We need the anticlockwise propeller for a small indoor quadcopter toy, 1,000,000 a year at two per craft. It must lift 10.6 g at 30,000 rpm for no more than about 0.4 mN m, and it sees 38,500 rpm at full throttle. It goes on a plain 0.8 mm motor shaft that ends 5.2 mm above the motor's face. It is pushed on by hand at assembly and pulled off by a parent when broken. A fixed collar round the shaft reaches 1.0 mm above that face. The next rotor's shaft is 41.6 mm away and carries the same diameter, and the nearest fixed post is 20.7 mm from the shaft. Blades will strike furniture and fingers.

Strikes settle the material: moulded PP bends and springs back. Two blades on a 34.6 mm circle leave 7 mm to the neighbour's tips and about 3.4 mm to the post.

The blade angle falls from 38 degrees at the root to about 17 degrees at the tip, because the blade moves faster further out. The chord is about 6.5 mm at its widest. The section is cambered, 0.8 mm thick in the middle and thinner toward its edges. At 38,500 rpm a blade of about 0.05 g, centred near 9.5 mm, pulls about 8 N. On a root of 2.5 mm² that is 3 MPa, which is little for PP.

The hub is 3.2 mm across with a blind 0.75 mm bore 3.8 mm deep, which grips the 0.8 mm shaft over about 3.4 mm. With the shaft at the bore's end, the hub sits 1.4 mm above the motor's face, 0.4 mm clear of the collar. The bore has a lead-in for pressing on by hand.

The model, in build123d:

```python
"""Propeller CCW. z = 0 is the hub's underside, 1.4 mm above the motor's face; MOTOR_Z and PROP_Z are heights above the floor on which the craft stands."""

from math import cos, radians, sin, tan
from build123d import *

DRAFT = 1
LEAD_IN = 0.3
PRESS = 0.05  # a moulded seat is so much under the bought part that it grips
MARK_D = 1.2
MARK_H = 0.2
MARK_BLADE_R = 6
MOTOR_L = 15
MOTOR_Z = 6.3
SHAFT_D, SHAFT_L = 0.8, 5.2
PROP_Z, PROP_R = 22.7, 17.3
HUB_D, HUB_H, CAP_D, CAP_H = 3.2, 4.5, 2.4, 5.3
BLADE_Z = 3.1  # above the hub's underside
BLADE_T, BLADE_EDGE_T, BLADE_CAMBER = 0.8, 0.35, 0.3
BLADE_SPAN = 3.6  # half width of the twisted sheet that a blade is cut from
BLADE_ANGLES = ((0.6, 38), (4, 34), (8, 27), (12, 21), (18, 16))  # radius, pitch angle
BLADE_OUTLINE = ((0.9, 1.1), (5, 2.1), (10, 2.8), (14, 2.7), (16.4, 1.6), (PROP_R, -0.1), (16.4, -1.9), (14, -3.0), (10, -3.1), (5, -2.3), (0.9, -1.1))
MOTOR_TOP = MOTOR_Z + MOTOR_L


def polar(r, bearing, side=0):
    """The point r out along a bearing, and side to the left of it."""
    c, s = cos(radians(bearing)), sin(radians(bearing))
    return (r * c - side * s, r * s + side * c)


def at(r, bearing, z=0):
    """A place r out along a bearing, its x pointing outward."""
    return Location((*polar(r, bearing), z), (0, 0, bearing))


def lean(height, draft=DRAFT):
    return height * tan(radians(draft))


def turned(section):
    """A solid of revolution about z, from the corners (r, z) of its section."""
    with BuildPart() as solid:
        with BuildSketch(Plane.XZ):
            Polygon(*section, align=None)
        revolve(axis=Axis.Z)
    return solid.part


def post(d, z0, z1, draft=DRAFT):
    """A round post from its root at z0 to its tip at z1, where it is d across."""
    return turned([(0, z0), (d / 2 + lean(abs(z1 - z0), draft), z0), (d / 2, z1), (0, z1)])


def bore(d, mouth, end, lead_in=LEAD_IN, draft=0):
    """A hole with a lead-in at its mouth."""
    inward = lead_in if end > mouth else -lead_in
    return turned([(0, mouth), (d / 2 + lead_in / 2, mouth), (d / 2, mouth + inward), (d / 2 - lean(abs(end - mouth) - lead_in, draft), end), (0, end)])


def around(shape, bearings, r=0):
    return [at(r, b) * shape for b in bearings]


def blade_line(angle, hand, lift=0, edge_lift=None):
    """Trailing edge, middle and leading edge (y, z) of the twisted sheet at one radius."""
    rise = BLADE_SPAN * tan(radians(angle))
    edge = BLADE_Z - BLADE_CAMBER + (lift if edge_lift is None else edge_lift)
    return [(-hand * BLADE_SPAN, edge - rise), (0, BLADE_Z + lift), (hand * BLADE_SPAN, edge + rise)]


hand = 1

with BuildPart() as blade:
    for r, angle in BLADE_ANGLES:
        slant = 2 * cos(radians(angle))
        upper = blade_line(angle, hand, BLADE_T / slant, BLADE_EDGE_T / slant)
        lower = blade_line(angle, hand, -BLADE_T / slant, -BLADE_EDGE_T / slant)
        with BuildSketch(Plane.YZ.offset(r)):
            with BuildLine():
                ThreePointArc(*upper)
                Line(upper[-1], lower[-1])
                ThreePointArc(*lower[::-1])
                Line(lower[0], upper[0])
            make_face()
    loft()
    with BuildSketch(Plane.XY.offset(-CAP_H)):
        with BuildLine():
            edge = Spline([(x, hand * y) for x, y in BLADE_OUTLINE])
            Line(edge @ 1, edge @ 0)
        make_face()
    extrude(amount=3 * CAP_H, dir=(0, 0, 1), mode=Mode.INTERSECT)
    if hand < 0:
        add(at(MARK_BLADE_R, 0) * post(MARK_D / 2, BLADE_Z, BLADE_Z + BLADE_T / 2 + 2 * MARK_H, 5))
with BuildPart() as prop:
    with BuildSketch(Plane.XZ) as section:
        Polygon((0, 0), (HUB_D / 2 - lean(BLADE_Z), 0), (HUB_D / 2, BLADE_Z), (HUB_D / 2, HUB_H), (CAP_D / 2, HUB_H + 0.2), (CAP_D / 2, CAP_H), (0, CAP_H), align=None)
        fillet(section.vertices().group_by(Axis.Y)[-1].sort_by(Axis.X)[-1], 0.4)
    revolve(axis=Axis.Z)
    add(around(blade.part, (0, 180)))
    add(bore(SHAFT_D - PRESS, 0, MOTOR_TOP + SHAFT_L - PROP_Z), mode=Mode.SUBTRACT)  # grips the motor's 0.8 shaft

result = prop.part
```
